Housing for a crawler's left headlamps, 50 a year, IP66. Positions are y/z from the spot's axis, outward and up; x runs forward from a bare aluminium ear, the only heat path for 32 W.

The spot (16 mm board, 20 mm collimator, 11.5 tall, at most 17.4 wide up to 8.2 from its back) shines through 22 mm; the flood (15 x 13, 2.7 tall), through 25 x 16 at −23/−12.5. A 2 mm pane on a seal squeezed to 1.6 lies under a 2 mm frame. Its M2 screws: radius 15 at 120, 70, 20, −30, −80°; −8.5/−26.5, −21/−26.5, −33.5/−26.5, −44/−20, −40/3, −27/3, −16/3.

M3 threads: ear −39/−26.4; plastic nose −42.5/−9, −33.5/3, its foam-covered face at x=−0.8, with solid 6.5 mm lands up to x=0 round both threads and at −27/−3.5. A 4 mm cable arrives at −31/−12.5. Behind the spot the nose has a recess, radius 17.8, to x=−8.2. Inward of the pod the nose's flank stands at y=−49.5. Behind x=0 a tyre passes below: there, stay above a plane 11.5 under the axis, rising 12° outward.

All 32 W must reach one small ear, so the pod is milled from solid 6061, from the front and then from the back. One M3 screw clamps it to the ear, bare metal on paste. Two more hold it to the nose.

The two lamps differ in height. The front plate is 8.6 mm thick, with a 3.1 mm floor that carries the flood. The spot stands in an 18 mm well, 8.2 mm deeper, in a barrel of 17 mm radius that enters the nose's recess. There the collimator ends 0.2 mm behind the pane. The barrel is cut flat 11 mm below the axis, tilted by 12 degrees, to clear the tyre.

Both lamps share one room, so one pane and one seal close them. The recess for these is 3.6 mm deep, which puts the pane flush under the frame.

The fixing screws sit in 6 mm wells outside that room, hidden by the frame. The cable enters through a 7 mm hole, which leaves space for a rubber seal round it.

The model, in build123d:

```python
"""Left lamp pod.

Drawn in the crawler's frame: x forward, y left (outward), z up.
The spot's axis lies at y = 90, z = 126, and the ear's face at x = 200.4.
"""

import math
from build123d import *

UP, DOWN = (Align.CENTER, Align.CENTER, Align.MIN), (Align.CENTER, Align.CENTER, Align.MAX)


def facing(point, normal, x_dir=None):
    """A place at a point, looking along a normal."""
    return Location(Plane(point, x_dir or ((0, 1, 0) if abs(normal[0]) > 0.9 else (1, 0, 0)), normal))


def sunk(places, depth):
    """The same places, further into the metal."""
    return [place * Pos(0, 0, -depth) for place in places]


PITCHES = {2: 0.4, 2.5: 0.45, 3: 0.5, 4: 0.7, 5: 0.8}
TAP_DRILLS = {2: 1.6, 2.5: 2.05, 3: 2.5, 4: 3.3, 5: 4.2}
CLEARANCES = {2: 2.4, 2.5: 2.9, 3: 3.4, 4: 4.5}
RUN_OUT = 2  # pitches of drilled hole under a blind thread
BEZEL_THREAD = 4.8
CRUSH = 12
BARREL_REAR, POD_REAR, POD_FRONT, BEZEL_T, BARREL_FLAT = 193, 200.4, 209, 2, 11  # the barrel is flat underneath, to clear the tyre
WINDOW_T = 2
WINDOW_LAP = 1.7
LEDGE_IN = 0.5
WINDOW_SEAL_GAP = 1.6
LED_SEAT, SPOT_SEAT, SPOT_WELL_D, SPOT_WIRES, SPOT_WIRES_D = 203.5, 195.3, 18, (82.5, 120.5), 4  # room for a 20 mm collimator on a 16 mm board
SPOT = (90, 126)
SPOT_R = 11
POD_R = 19
BARREL_R = 17
FLOOD, FLOOD_SIZE, FLOOD_R, WAIST_R = (67, 113.5), (25, 16), 3.5, 4
POD_BOTTOM, POD_INNER = 94.5, 41
POD_CORNERS = [(85, POD_BOTTOM), (50, POD_BOTTOM), (POD_INNER, 102), (POD_INNER, 127), (47, 134), (74, 134)]
BEZEL_HOLES = [(SPOT[0] + 15 * math.cos(math.radians(a)), SPOT[1] + 15 * math.sin(math.radians(a))) for a in (120, 70, 20, -30, -80)]
BEZEL_HOLES += [(81.5, 99.5), (69, 99.5), (56.5, 99.5), (46, 106), (50, 129), (63, 129), (74, 129)]
POD_LEAD = (59, 113.5)
POD_LEAD_D = 7
POD_WELL_D = 6
POD_HOLES = [(47.5, 117), (56.5, 129)]
POD_SCREWS = [(*hole, LED_SEAT) for hole in POD_HOLES]  # y, z, x
HEAT_SCREW = (51, 99.6, LED_SEAT)  # clamps the pod on the aluminium ear, bare metal with thermal paste


def drill(places, diameter, depth):
    with Locations(*places):
        Cylinder(diameter / 2, depth, align=DOWN, mode=Mode.SUBTRACT)


def counterbore(places, diameter, height):
    with Locations(*places):
        Cylinder(diameter / 2, height, align=UP, mode=Mode.SUBTRACT)


def tap(places, thread, depth):
    """Blind tapped holes, with the drilled run-out under them."""
    drill(places, thread, depth)
    drill(places, TAP_DRILLS[thread], depth + RUN_OUT * PITCHES[thread])


def outline(corners, radius=0):
    """A closed polygon as a sketch, with rounded corners."""
    with BuildSketch(mode=Mode.PRIVATE) as sketch:
        with BuildLine():
            Polyline(*corners, close=True)
        make_face()
        if radius:
            fillet(sketch.vertices(), radius)
    return Sketch([face if face.normal_at().Z > 0 else -face for face in sketch.faces()])


def prism(sketch, plane, start, end, mode=Mode.ADD):
    """Extrudes a sketch between two offsets of a plane."""
    extrude(plane.offset(start) * sketch, end - start, dir=plane.z_dir, mode=mode)


def grown(shape, *amounts):
    """A sketch offset by one amount after another."""
    with BuildSketch(mode=Mode.PRIVATE) as sketch:
        add(shape)
        for amount in amounts:
            offset(amount=amount)
    return sketch.sketch


def tangent(point, centre, radius, side):
    """Where a line from a point touches a circle."""
    to = Vector(*point) - Vector(*centre)
    return Vector(*centre) + to.normalized().rotate(Axis.Z, side * math.degrees(math.acos(radius / to.length))) * radius


def pod_outline():
    touch = tangent(POD_CORNERS[0], SPOT, POD_R, 1)
    with BuildSketch(mode=Mode.PRIVATE) as pod:
        add(outline([*POD_CORNERS, SPOT, (touch.X, touch.Y)]))
        with Locations(SPOT):
            Circle(POD_R)
        fillet([v for v in pod.vertices() if v.X < POD_CORNERS[0][0] + 1], 6.5)
    return pod.sketch


def barrel_outline(grow=0):
    """The deep part of a pod, behind its spot."""
    with BuildSketch(mode=Mode.PRIVATE) as barrel:
        with Locations(SPOT):
            Circle(BARREL_R + grow)
        with Locations(Pos(SPOT) * Rot(Z=CRUSH) * Pos(0, -BARREL_FLAT - grow)):
            Rectangle(3 * POD_R, POD_R, align=(Align.CENTER, Align.MAX), mode=Mode.SUBTRACT)
    return barrel.sketch


def lamp_openings():
    """The round spot and the oblong flood."""
    with BuildSketch(mode=Mode.PRIVATE) as openings:
        with Locations(SPOT):
            Circle(SPOT_R)
        with Locations(FLOOD):
            RectangleRounded(*FLOOD_SIZE, FLOOD_R)
    return openings.sketch


def lamp_room(grow=0):
    """Both lamps share one room and one window, joined by a waist."""
    with BuildSketch(mode=Mode.PRIVATE) as room:
        for opening in lamp_openings().faces():
            add(grown(opening, WAIST_R))
        offset(amount=grow - WAIST_R)
    return room.sketch


def pod_places(points, side=1):
    return [facing((x, side * y, z), (1, 0, 0)) for y, z, x in points]


BEZEL_SCREWS = [(y, z, POD_FRONT + BEZEL_T) for y, z in BEZEL_HOLES]
WINDOW_SEAT = POD_FRONT - WINDOW_T - WINDOW_SEAL_GAP

with BuildPart() as pod:
    prism(pod_outline(), Plane.YZ, POD_REAR, POD_FRONT)
    prism(barrel_outline(), Plane.YZ, BARREL_REAR, POD_REAR)
    prism(lamp_room(-LEDGE_IN), Plane.YZ, LED_SEAT, POD_FRONT, Mode.SUBTRACT)
    prism(lamp_room(WINDOW_LAP), Plane.YZ, WINDOW_SEAT, POD_FRONT, Mode.SUBTRACT)
    for place, diameter in ((SPOT, SPOT_WELL_D), (SPOT_WIRES, SPOT_WIRES_D)):
        drill(pod_places([(*place, LED_SEAT)]), diameter, LED_SEAT - SPOT_SEAT)
    tap(sunk(pod_places(BEZEL_SCREWS), BEZEL_T), 2, BEZEL_THREAD)
    drill(pod_places([*POD_SCREWS, HEAT_SCREW]), CLEARANCES[3], LED_SEAT - POD_REAR)
    counterbore(pod_places([*POD_SCREWS, HEAT_SCREW]), POD_WELL_D, POD_FRONT - LED_SEAT)
    drill(pod_places([(*POD_LEAD, LED_SEAT)]), POD_LEAD_D, LED_SEAT - POD_REAR)

result = pod.part
```
